Modellers need a servo arm that stands where they want it without adjusting the radio. This horn goes on the shaft in any tooth position, and unused arms may be cut off.

- Some arm must come within 1.5 degrees of any wanted angle.
- Shaft: 25-tooth spline, 5.9 mm over 5.35 mm and 4.2 mm long, M3 thread in its end; pan-head screw, head 5.5 mm.
- The case lies 4.0 mm below the shaft's tip.
- Each arm offers a choice of holes for 1.2 mm wire, the outermost at least 12 mm from the axis.
- 1.18 N m at stall, on the outermost hole of one arm.
- Room: 36 mm circle.
- 500,000 a year.

The count of arms settles the angle. Six arms share no factor with 25 teeth, so together they offer 150 positions, 2.4 degrees apart, and one is always within 1.2. Five arms would only repeat the teeth's own 14.4 degree steps.

Each arm has holes at 7.4, 10.4 and 13.4 mm. At stall the outer one takes 1.18 / 0.0134 = 88 N. The arm is most stressed where it leaves its neighbours, 6.9 mm further in, where it is 6.6 mm wide and 2.5 mm thick: about 34 MPa, which PA6 bears. Arms taper toward a 2.3 mm tip radius, since the bending falls off outward, and small fillets ease the corners between them.

The horn is moulded in one piece with its socket, 3.2 mm deep and 0.01 mm tight on each flank to take out play. This leaves 0.8 mm between hub and case.

CAD program (CadQuery, mm):

```python
"""Six-arm horn."""

import math
import cadquery as cq

SPLINE_D = 5.9
SPLINE_ROOT_D = 5.35
SPLINE_TEETH = 25
SPLINE_LAND = 0.12  # at crest and root, between straight V flanks
HORN_T, HORN_H, HORN_HUB_D, HORN_SOCKET = 2.5, 5.5, 8.8, 3.2
HORN_SOCKET_D, HORN_RIB_TIP_D, HORN_GRIP = 5.92, 5.42, 0.01  # clear at crest and root, and this much tight on each flank
HORN_SCREW_HOLE, HORN_RECESS_D, HORN_RECESS, HORN_RING = 3.2, 6.0, 0.3, (7.6, 9.2)
EJECTOR_D, EJECTOR_DEPTH = 3.0, 0.1  # the ejectors' seats, round one hole of each arm
LINK_HOLE, LINK_PITCH, HORN_EDGE_R = 1.3, 3.0, 0.3
SIX_ARM = (6, 7.4, 3, 2.3, 8.4)


def turned(x, y, degrees):
    """The point turned about the origin."""
    a = math.radians(degrees)
    return (x * math.cos(a) - y * math.sin(a), x * math.sin(a) + y * math.cos(a))


def spline_corners(outer_d=SPLINE_D, inner_d=SPLINE_ROOT_D, grip=0.0):
    """The spline's flanks between two diameters, four corners a tooth, with a tooth on +x; grip thins each tooth a side."""
    crest = cq.Vector(SPLINE_D / 2, SPLINE_LAND / 2)
    root = cq.Vector(*turned(SPLINE_ROOT_D / 2, -SPLINE_LAND / 2, 180 / SPLINE_TEETH))
    top, foot = (crest + (root - crest) * ((SPLINE_D - d) / (SPLINE_D - SPLINE_ROOT_D)) for d in (outer_d, inner_d))
    tooth = [(p.x, side * (p.y - grip)) for p, side in ((foot, -1), (top, -1), (top, 1), (foot, 1))]
    return [turned(x, y, 360 * k / SPLINE_TEETH) for k in range(SPLINE_TEETH) for x, y in tooth]


def lead_in(z, d, way=1, size=0.2):
    """The chamfer at the mouth of a hole that runs up (1) or down (-1) from z."""
    end = z + 2 * way * size
    return (
        cq.Workplane("XZ")
        .polyline([(0, z), (d / 2 + size, z), (d / 2 - size, end), (0, end)])
        .close()
        .revolve(360, (0, 0), (0, 1))
    )


def horn(plate, holes, ejectors):
    """A horn with its hub up: the plate, and the places of its link holes and ejector seats."""
    socket_floor = HORN_H - HORN_SOCKET
    part = plate.union(cq.Workplane("XY").circle(HORN_HUB_D / 2).extrude(HORN_H))
    part = part.faces(">Z").edges().fillet(HORN_EDGE_R)
    part = part.faces("<Z").edges().fillet(HORN_EDGE_R)
    part = part.edges().filter(lambda e: abs(e.Center().z - HORN_T) < 0.1).fillet(HORN_EDGE_R)

    socket = (
        cq.Workplane("XY", origin=(0, 0, socket_floor))
        .polyline(spline_corners(HORN_SOCKET_D, HORN_RIB_TIP_D, HORN_GRIP))
        .close()
        .extrude(HORN_SOCKET)
    )
    # a groove leaves a rim round the screw's head
    groove = cq.Workplane("XY").circle(HORN_RING[1] / 2).circle(HORN_RING[0] / 2).extrude(HORN_RECESS)
    seats = cq.Workplane("XY", origin=(0, 0, HORN_T)).pushPoints(ejectors).circle(EJECTOR_D / 2).extrude(-EJECTOR_DEPTH)
    return (
        part.cut(socket)
        .cut(lead_in(HORN_H, SPLINE_D - 0.1, way=-1, size=0.3))
        .cut(cq.Workplane("XY").circle(HORN_SCREW_HOLE / 2).extrude(HORN_H))
        .cut(cq.Workplane("XY").circle(HORN_RECESS_D / 2).extrude(HORN_RECESS))
        .cut(groove)
        .cut(cq.Workplane("XY").pushPoints(holes).circle(LINK_HOLE / 2).extrude(HORN_T))
        .cut(seats)
    )


def armed_horn(arms, first, count, tip_r, root_w):
    last = first + (count - 1) * LINK_PITCH
    side = math.hypot(last, root_w / 2)
    slope = math.asin(root_w / 2 / side) - math.asin(tip_r / side)
    touch = (last + tip_r * math.sin(slope), tip_r * math.cos(slope))
    # the flanks of neighbouring arms meet at this radius
    valley = root_w / 2 * math.cos(slope) / math.sin(slope + math.pi / arms)

    plan = cq.Workplane("XY").moveTo(*turned(valley, 0, -180 / arms))
    for a in range(arms):
        angle = 360 * a / arms
        plan = (
            plan.lineTo(*turned(touch[0], -touch[1], angle))
            .threePointArc(turned(last + tip_r, 0, angle), turned(*touch, angle))
            .lineTo(*turned(valley, 0, angle + 180 / arms))
        )
    plate = plan.close().extrude(HORN_T)
    plate = plate.edges("|Z").filter(lambda e: math.hypot(e.Center().x, e.Center().y) < first).fillet(0.5)

    holes = [turned(first + k * LINK_PITCH, 0, 360 * a / arms) for a in range(arms) for k in range(count)]
    return horn(plate, holes, holes[1::count])


result = armed_horn(*SIX_ARM)
```
